A robot's white ABS outer shell is held down by four screws from below, and this part gives each screw its thread. It is fixed inside the shell after moulding, since the shell's leaning wall leaves no way to mould a clean boss there. Take the screw's axis and the flat seat under the part as datum: the 2.9 mm screw reaches 7.5 mm above the seat. The shell offers two upright ribs, 1 mm thick at their lower ends, which start 5.5 mm from the axis and run out to the wall; their facing sides are 6.1 mm apart at the lower ends, which are 1.5 mm above the seat. Each face of a rib leans 0.6°, so that the ribs grow thicker and the space between them narrower toward the top. The wall itself stays about 10 mm or more from the axis. When someone lifts the robot by its shell, 15 N hang on the four; design one to take it all. That makes 40,000 pieces a year.

Both parts can be ABS, and ABS joins to itself with solvent cement, so I need good glue faces and a firm stop more than strength. The part is a 6 mm boss with a block behind it that fills the space between the ribs, leaving about 0.06 mm a side for cement; it tapers as the ribs do, so the gap is even all the way up. It laps each rib over 12 mm in height and 4 mm in length, 96 mm² in all. The full 15 N then makes only 0.16 MPa of shear.

A flange 1.5 mm thick spreads under the ribs' lower ends, so the shell's weight stands on it and not on the cement. Two ears bear against the ribs' inner ends and set the distance from the wall. The part can thus be pushed home without a jig.

A solid block would sink and cool slowly, so a pocket from above leaves walls of about 1.4 mm, and 1.7 mm toward the screw. The screw's pilot hole, 2.3 mm at half depth, runs right through.

CAD program (build123d, mm):

```python
"""Shell boss. The shell's skin leans over its screws, so a boss moulded with it would run on solid into the skin and sink it.
This one is moulded apart and cemented between two ribs, which stand on its flange and against its ears."""

import math
from build123d import *

DOWN = (0, 0, -1)
CUT = Mode.SUBTRACT
RIB = 1.3
DRAFT, PIN_DRAFT = 1.0, 0.6
BIG_PILOT = 2.3
BIG_BOSS = 6.0
SHELL_BOSS_REACH, SHELL_FLANGE, SHELL_LAP, CEMENT_GAP = 9.5, 1.5, 12.0, 0.04  # a boss reaches from its screw toward the skin, and laps a rib on each side
SHELL_RIB_START = 5.5


def slope(degrees):
    return math.tan(math.radians(degrees))


def peg(at, way, d, length, draft=PIN_DRAFT):
    """A boss or core pin, d across at its start, that widens along way."""
    plane = Plane(origin=at, z_dir=way)
    return Solid.make_cone(d / 2, d / 2 + length * slope(draft), length, plane) if draft else Solid.make_cylinder(d / 2, length, plane)


def pilot(at, way, d, depth):
    """A moulded hole, d across at half its depth."""
    return peg(at, way, d + depth * slope(PIN_DRAFT), depth, -PIN_DRAFT)


def tapered(x0, x1, y0, y1, z0, z1, draft=DRAFT):
    """A rib or pocket with these sides at z0 that narrows toward z1, above or below."""
    ends = [(z0, 0), (z1, abs(z1 - z0) * slope(draft))]
    low, high = ([(x0 + e, y0 + e, z), (x1 - e, y0 + e, z), (x1 - e, y1 - e, z), (x0 + e, y1 - e, z)] for z, e in ends)
    sides = [[low[k - 1], low[k], high[k], high[k - 1]] for k in range(4)]
    solid = Solid(Shell([Face(Wire.make_polygon(corners)) for corners in (low, high, *sides)]))
    return solid.fix()


reach, half = SHELL_BOSS_REACH, BIG_BOSS / 2
with BuildPart() as boss:
    with BuildSketch():
        Circle(half)
        Rectangle(reach, BIG_BOSS, align=(Align.MIN, Align.CENTER))
        with Locations((SHELL_RIB_START - CEMENT_GAP, 0)):
            Rectangle(RIB + 0.2, BIG_BOSS + 2 * RIB, align=(Align.MAX, Align.CENTER))
    extrude(amount=SHELL_FLANGE + SHELL_LAP, taper=PIN_DRAFT)
    add(tapered(SHELL_RIB_START - RIB, reach, -half - RIB, half + RIB, 0, SHELL_FLANGE, PIN_DRAFT))
    add(tapered(half - 0.2, reach - RIB - 0.1, RIB + 0.1 - half, half - RIB - 0.1, SHELL_FLANGE + SHELL_LAP, SHELL_FLANGE, PIN_DRAFT), mode=CUT)
    add(pilot((0, 0, SHELL_FLANGE + SHELL_LAP), DOWN, BIG_PILOT, SHELL_FLANGE + SHELL_LAP), mode=CUT)

result = boss.part
```
